Two legs like this tie the inner feet of each stand of a studio camera gantry to its base plate; 240 are needed a year. Measured inwards from the foot's levelling screw, a 36 mm wide foot bracket sits on top of the leg, with an M8 castor stem coming up at 66 mm and an M6 screw at 92 mm, and it can be cut for any bar up to 30 mm wide that stays 40 mm clear of the axis; the 6 mm base plate lies on the other end, its underside 46 mm above the floor, with 6.6 mm holes at 365 and 405 mm. The castor is 37 mm tall, hangs under the leg and must clear the floor, while the foot takes up to 500 N and a strut rises from the bracket at 60°, its line crossing the leg's level 24 mm inside the screw.

The strut carries the foot's load, so the leg is mainly a tie. What bends it is the 24 mm between the foot's axis and the strut's line: 500 × 24 = 12 N m.

Thickness follows from the castor: 46 − 37 leaves 9 mm, so I take 8 mm and keep 1 mm off the floor. With 25 mm of width, even the section through the 9 mm castor hole sees only 12,000 / 171 = 70 MPa, which 6061-T6 takes easily.

Flat bar already has that section, so the leg is only sawn to 374 mm and drilled in a jig. It runs from 46 to 420 mm. Plain holes of 9 and 6.6 mm pass the castor's stem and the bracket's screw. The two holes at the plate are tapped M6 through the full 8 mm, so the screws go in from above and no nuts hang underneath.

The model, in FreeCAD:

```python
"""Long leg. The levelling screw's axis is at x = 0 and the leg runs inwards along -x; z = 0 is its underside, 38 above the floor."""

import FreeCAD as App
import Part
from FreeCAD import Vector

CLEAR = {6: 6.6, 8: 9}
LEG_W, LEG_T, LEG_START = 25, 8, 46  # places on a leg are measured from its levelling screw
LONG_LEG = 420
LEG_BOLTS = (55, 15)  # these two are measured from the leg's inner end
CASTOR_AT = 66
HEEL_SCREW_AT = 92


def drill(x, d):
    """A cutter for a hole right through the leg."""
    return Part.makeCylinder(d / 2, LEG_T + 2, Vector(x, 0, -1))


reach = LONG_LEG

bar = Part.makeBox(reach - LEG_START, LEG_W, LEG_T, Vector(-reach, -LEG_W / 2, 0))
holes = [drill(-CASTOR_AT, CLEAR[8]), drill(-HEEL_SCREW_AT, CLEAR[6])]
holes += [drill(back - reach, 6) for back in LEG_BOLTS]  # tapped M6

result = bar.cut(holes)
Part.show(result)
```
